This heated tool draws veins into starched silk petals.

Requirements:

- A curved working edge that can be rolled along a petal, and that creases silk without cutting it.
- A blade no thicker than 3 mm, swept to one side so that the hand stays clear of the work.
- A 6 mm round shank for an electric iron at 200 °C, which takes 20 mm of it and clamps it with a side screw.
- Storage upright on its foot, in a 6.2 mm sleeve that ends 23.5 mm above the foot.
- Nothing beyond 15 mm from the shank's axis or 100 mm from the foot.
- 30 N on the blade's point, in line with the shank or against the flat.

The workshop makes 150 a year, so special forging dies should be avoided.

Hammering lets one 6 mm rod serve as both shank and blade. Its section of 28.3 mm² spreads to about 2.4 x 11.8 mm, and the finished blade is at most about 9.4 mm wide, so it can be ground from that flat. C260 brass takes this cold work. The rod is bent slightly, hammered, ground and polished, with no dies.

The faces are 2.4 mm apart from about 68 mm above the foot until the blade thins to its point. Below that they open through an 80 mm radius to 5 degrees a side, and run out into the round shank at about 44 mm, well above the sleeve. With 30 N against the flat at the point, the blade sees about 100 MPa.

The outline sweeps to almost 12 mm off the axis and 87 mm high. Bevels thin the blade towards a rounded edge, which presses a vein without cutting and so needs no hardening. The point is rounded too.

The part in FreeCAD (millimetres):

```python
"""Knife. Between its flat faces the blade is bevelled to a blunt edge that presses veins into silk without cutting it."""

import FreeCAD as App
import Part
from FreeCAD import Vector
from math import cos, radians, sin, tan

SHANK_D = 6  # drawn rod, h9, for the 6 mm socket of a flower iron
FOOT_CHAMFER = 0.5
BLADE_FROM, BLADE_POINT_R = 52, 0.4
BLADE_T = 0.4 * SHANK_D  # the rod's end as it is hammered flat
WEDGE_TO, WEDGE_ANGLE, WEDGE_R = 65, 5, 80  # both faces run out into the round shank
BLADE = (  # sections: (x, z) on the edge, (x, z) on the back, and the thickness that rounds them
    ((-3, 60), (3.3, 58), 5.4),
    ((-3.2, 68), (4.8, 67), 4.4),
    ((-2.4, 77), (6.5, 74), 3.6),
    ((0.3, 83.2), (7.8, 78), 2.8),
    ((5.2, 86.4), (9.6, 82.3), 1.8),
    ((10.9, 87), (11.7, 86.2), 1),
)


def shank(length):
    rod = Part.makeCylinder(SHANK_D / 2, length)
    foot_edge = min(rod.Edges, key=lambda e: e.CenterOfMass.z)
    return rod.makeChamfer(FOOT_CHAMFER, [foot_edge])


sections = [Part.Wire([Part.makeCircle(SHANK_D / 2, Vector(0, 0, BLADE_FROM))])]
for (x0, z0), (x1, z1), thickness in BLADE:
    edge, back = Vector(x0, 0, z0), Vector(x1, 0, z1)
    middle = (edge + back) * 0.5
    ellipse = Part.Ellipse(back, middle + Vector(0, thickness / 2, 0), middle)
    sections.append(Part.Wire([ellipse.toShape()]))
blade = Part.makeLoft(sections, True, False, False, 8)

knife = shank(BLADE_FROM).fuse(blade)
point = max(knife.Faces, key=lambda f: f.CenterOfMass.z)
knife = knife.makeFillet(BLADE_POINT_R, point.Edges)

size, half = knife.BoundBox, BLADE_T / 2
angle = radians(WEDGE_ANGLE)
foot, top = half + WEDGE_TO * tan(angle), size.ZLength + 1
run = WEDGE_R * tan(angle / 2)  # from the corner to either end of its arc
arc_y, arc_z = half + run * sin(angle), WEDGE_TO - run * cos(angle)
mid_y = half + WEDGE_R * (1 - cos(angle / 2))
mid_z = WEDGE_TO + run - WEDGE_R * sin(angle / 2)


def at(y, z):
    return Vector(-size.XLength, y, z)


outline = [
    Part.LineSegment(at(foot, 0), at(arc_y, arc_z)),
    Part.Arc(at(arc_y, arc_z), at(mid_y, mid_z), at(half, WEDGE_TO + run)),
    Part.LineSegment(at(half, WEDGE_TO + run), at(half, top)),
    Part.LineSegment(at(half, top), at(-half, top)),
    Part.LineSegment(at(-half, top), at(-half, WEDGE_TO + run)),
    Part.Arc(at(-half, WEDGE_TO + run), at(-mid_y, mid_z), at(-arc_y, arc_z)),
    Part.LineSegment(at(-arc_y, arc_z), at(-foot, 0)),
    Part.LineSegment(at(-foot, 0), at(foot, 0)),
]
faces = Part.Face(Part.Wire([e.toShape() for e in outline])).extrude(Vector(2 * size.XLength, 0, 0))

result = knife.common(faces)
Part.show(result)
```
